Each filling stroke of a dose-measuring hand pump ends when a stop, carried up by the hand-lifted sleeve, meets the underside of this piece, which also keeps the pump's glass cylinder from lifting out. With that underside as height 0, it fits an M46 x 1 jacket whose end face is at 8.3 mm and bears four ramped teeth, 3.6 mm wide and 0.4 mm high, for locking it; inside the jacket the 41 mm glass ends at 8 mm, and a 36.98 mm piston passes through. The stop's inner face is 23.7 to 24.6 mm from the axis, depending on the dose set, and can arrive at any angle, because the sleeve turns freely; the sleeve leaves 54 mm diameter and 15 mm of height, the pull is 30 N, the pump is steamed at 121 °C, and 8,000 are needed a year.

The stop may arrive at any angle, so its landing face is a full ring, 46 to 53 mm across. The stop overlaps it by 1.9 to 2.8 mm, and 0.5 mm stays free between ring and sleeve.

It is a cap nut. Its ceiling seats on the jacket's end, which fixes the stop face 8.3 mm lower and with it the dose. The 3 mm lip reaches inwards over the glass with 0.3 mm to spare, so the pull goes into the jacket and the glass is not clamped. A 38 mm hole clears the piston.

A sleeve turned while pulled against the ring could unscrew it: at friction 0.2, 30 × 0.2 × 25 = 150 N mm. Four notches, 4 mm wide, cut through the lip and catch the jacket's teeth. A spanner uses the same notches. They meet the teeth only every quarter turn, which is 0.25 mm of height on this thread. So the mould must start the thread at a set angle to the notches, matched to the jacket's thread and teeth; otherwise the ring locks up to 0.25 mm above its seat, and the dose grows by up to 1,074 mm² × 0.25 mm = 0.27 ml.

Polypropylene stands the steam, and injection moulding on an unscrewing core forms the thread.

The part in build123d (millimetres):

```python
"""Stop ring. A cap nut, seated and locked on the jacket's end: it keeps the glass in, and its underside ends the filling stroke."""

from math import radians, tan
from build123d import *

CUT = Mode.SUBTRACT
DRAFT = 0.6  # degrees
SLOPE = tan(radians(DRAFT))
CYLINDER_TOP = 408
BORE = 37
JACKET_THREAD_D = 46
JACKET_TOP = CYLINDER_TOP + 0.3
STOP_RING_D = 53
STOP_LIP = 3
NOTCHES = 4
NOTCH_W = 4
ZERO_Z = 403  # where 0 ml would lie on the scale
POINTER_R = 7.5
SEGMENT_UP = 4.5
STOP_Z = ZERO_Z - POINTER_R + SEGMENT_UP
UP = (Align.CENTER, Align.CENTER, Align.MIN)


def rod(d, start, end, plane=Plane.XY, d_end=None, mode=Mode.ADD):
    """A cylinder or cone along the plane's normal."""
    with Locations(plane.offset(start)):
        if d_end is None:
            return Cylinder(d / 2, end - start, align=UP, mode=mode)
        return Cone(d / 2, d_end / 2, end - start, align=UP, mode=mode)


ceiling = JACKET_TOP - STOP_Z
h = ceiling + STOP_LIP
with BuildPart() as ring:
    rod(STOP_RING_D, 0, h, d_end=STOP_RING_D - 2 * h * SLOPE)
    rod(JACKET_THREAD_D, 0, ceiling, mode=CUT)
    rod(BORE + 1, 0, h, mode=CUT)
    # Notches for the spanner and the ratchet
    with BuildSketch(Plane.XY.offset(ceiling - 0.5)):
        with PolarLocations(STOP_RING_D / 2, NOTCHES):
            Rectangle(STOP_RING_D / 2, NOTCH_W)
    extrude(amount=STOP_LIP + 1, taper=-DRAFT, mode=CUT)

result = ring.part
```
